- The lowest piece of a wind chime: it holds a 25 mm glass marble that swings in the wind and moves the striker above.
- Datum: the marble's centre. The cord pulls on the vertical axis above it.
- Cord: 0.9 mm braided nylon, looped through and knotted. It must not slip out.
- Nothing hangs below.
- The marble is undrilled and no heat may come near it.
- Load: a 5 N tug downward, by hand. The marble must stay in.
- Copper look, with the glass well in view. Porch air.
- 20,000 a year.

With nothing to carry below, the wire needs only one eye, and the rest of it can serve as a basket. From the eye it runs down one side of the marble, passes round underneath at about 17 to 48° below the equator, climbs the other side and ends over the top. The underside stays open, so the glass shows from below.

It is 1.4 mm spring steel, coiled 3% small and sprung over the marble cold. I estimate the widest opening at about 20 mm against a 25 mm marble; a tug test must confirm that it holds.

The eye has a 4.2 mm bore, with an inside bend of 1.5 times the wire. A braided cord can creep through a small gap, so the eye is turned through 309°, until its end is about 0.2 mm from the coil. At 5 N the wire beside the marble bends at up to about 245 MPa (5 × 13.2 / 0.269), on top of about 330 MPa from being sprung 3% open (206,000 × 0.7 × 0.03 / 13.2). Together that is about 575 MPa, still low for spring wire. A wire former makes the whole path in tangent arcs, and it is copper-plated before the marble goes in. Plating charges hard spring wire with hydrogen, and this wire stays strained on the glass and could crack, so it is baked at about 200 °C, starting within four hours of plating. Bare copper browns in porch air and the steel rusts through its pores, so the cage is then brightened and clear-lacquered, still without the marble.

The part in CadQuery (millimetres):

```python
"""Pendant cage."""

import math

import cadquery as cq

PLAY = 0.03
WIRE = 1.4
CAGE_EYE_R = 2 * WIRE  # the tightest eye that spring wire takes
PENDANT_EYE_WRAP = 309  # closed right up, so that the cord can't slip out
LARGE = 25
PENDANT_WRAP = [(115, -40), (165, -20), (225, -35), (290, -40), (305, 40), (180, 75), (130, 50)]  # bearing, latitude


def coiled_path(at, way, points):
    """Tangent arcs through points in space."""
    edges = []
    for point in points:
        last = cq.Edge.makeTangentArc(at, way, point)
        edges.append(last)
        at, way = last.endPoint(), last.tangentAt(1)
    return edges


def on_marble(d, bearing, latitude):
    """A point of a cage's wire, lying on the glass."""
    r = (d + WIRE) / 2 + PLAY
    b, lat = math.radians(bearing), math.radians(latitude)
    return cq.Vector(
        r * math.cos(lat) * math.cos(b),
        r * math.cos(lat) * math.sin(b),
        r * math.sin(lat),
    )


def wrap_path(d, places, eye_wrap):
    """An eye on top of a marble, and from there round the glass."""
    top = cq.Vector(0, 0, (d + WIRE) / 2 + PLAY)

    def on_eye(angle):
        a = math.radians(angle)
        return top + cq.Vector(CAGE_EYE_R * math.cos(a), 0, CAGE_EYE_R * (1 + math.sin(a)))

    top_eye = cq.Edge.makeThreePointArc(on_eye(270 - eye_wrap), on_eye(270 - eye_wrap / 2), top)
    coil = coiled_path(top, cq.Vector(1, 0, 0), [on_marble(d, *place) for place in places])
    return [top_eye] + coil


edges = wrap_path(LARGE, PENDANT_WRAP, PENDANT_EYE_WRAP)
path = cq.Wire.assembleEdges(edges)
d = WIRE

result = (
    cq.Workplane(cq.Plane(origin=edges[0].startPoint(), normal=edges[0].tangentAt(0)))
    .circle(d / 2)
    .sweep(path, transition="transformed")
)
```
